Please design the rear right hatch of a round turning floor. Staff walk on it, under a thin floor covering, and a technician lifts it out by hand to reach the drives below. It must stay under 25 kg.

Take the floor's centre as datum. The hatch fills the corner between the fore-and-aft seam, which is 2 mm wide, a joint line 280 behind the centre, and the fixed ring round the floor at radius 1,212.

It rests on a bar along the seam, a rib parallel to the seam and 220 to 232 from it, a cross rib between those two at 830 behind the centre, a rib under the joint line beyond 232 from the seam, a rim from radius 1,150 to 1,196, and a radial rib at 40° to the seam. M6 threads wait in the bar at 320, 700 and 1,115 behind the centre, 13.5 off the seam's middle, and in the rim at radius 1,173, at 6°, 32° and 58° from the seam. Four a year.

Weight and stiffness pull against each other here. The hatch covers 0.81 m², so in aluminium 8 mm thick it weighs 17 kg. At 12 mm it would be 26 and over the limit. I take 8 mm 5052 sheet and let the ribs below do the rest; how it feels underfoot is to be tested.

A flat plate at four a year is a laser job, with countersinking and tapping after it. The outer edge is at radius 1,208, 4 mm clear of the fixed ring, since this floor turns past it. The other edges stop half a gap short of the joint line and of the seam's middle, which leaves 1 mm to the next hatch and 2 mm across the seam.

Six countersunk M6 holes keep the screw heads below the covering. Two M8 threads go right through for screw-in handles. They are 615 apart, and their midpoint is about 60 from the centre of gravity, so the hatch comes up nearly level.

The model, in FreeCAD:

```python
"""End hatch right."""

import math
import FreeCAD as App
import Part
from FreeCAD import Vector

CLEARANCE = {3: 3.4, 4: 4.5, 5: 5.5, 6: 6.6, 8: 9, 10: 11, 12: 13.5, 16: 17.5}
DISC_R = 1208
PANEL_THICK = 8
FLOOR_SEAM = 2
RIM_INNER = 1150
RIM_OUTER = 1196
OUTRIGGER_X = 280
SEAM_BAR_WIDTH = 50
SEAM_BAR_SCREWS = (-1115, -700, -320, -200, 200, 350)
HATCH_GAP = 1
HATCH_THREAD = 8
HATCH_END = ((-450, 750), (-900, 330))  # threads for two screw-in handles


def polar(radius, angle):
    return radius * math.cos(math.radians(angle)), radius * math.sin(math.radians(angle))


def drilled(x, y, diameter, depth):
    return Part.makeCylinder(diameter / 2, depth, Vector(x, y, -depth))


def countersunk(x, y, size, grip):
    hole_r = CLEARANCE[size] / 2
    head_r = 1.12 * size
    sink = head_r - hole_r
    cone = Part.makeCone(hole_r, head_r, sink, Vector(x, y, -sink))
    return drilled(x, y, CLEARANCE[size], grip).fuse(cone)


RIM_SPOTS = [polar((RIM_INNER + RIM_OUTER) / 2, a + turn) for turn in (0, 90) for a in (6, 32, 58, 84)]
SEAM_SPOTS = [(x, SEAM_BAR_WIDTH / 4 + 1) for x in SEAM_BAR_SCREWS]
PANEL_SPOTS = RIM_SPOTS + SEAM_SPOTS


def floor_panel(x0, x1, handles=()):
    """A length of the floor's half; the lengths meet at joint lines with a rib below, under the covering."""
    # Half of the turning floor, with a round opening ahead of its centre, clear of this hatch
    disc = Part.makeCylinder(DISC_R, PANEL_THICK, Vector(0, 0, -PANEL_THICK))
    length = Part.makeBox(
        x1 - x0 - HATCH_GAP,
        DISC_R + 1 - FLOOR_SEAM / 2,
        PANEL_THICK,
        Vector(x0 + HATCH_GAP / 2, FLOOR_SEAM / 2, -PANEL_THICK),
    )
    panel = disc.common(length)
    holes = [countersunk(x, y, 6, PANEL_THICK) for x, y in PANEL_SPOTS if x0 < x < x1]
    holes += [drilled(x, y, HATCH_THREAD, PANEL_THICK) for x, y in handles]
    for hole in holes:
        panel = panel.cut(hole)
    return panel


def make_end_hatch_left():
    return floor_panel(-DISC_R - 1, -OUTRIGGER_X, HATCH_END)


piece = make_end_hatch_left()

result = piece.mirror(Vector(0, 0, 0), Vector(0, 1, 0))
Part.show(result)
```
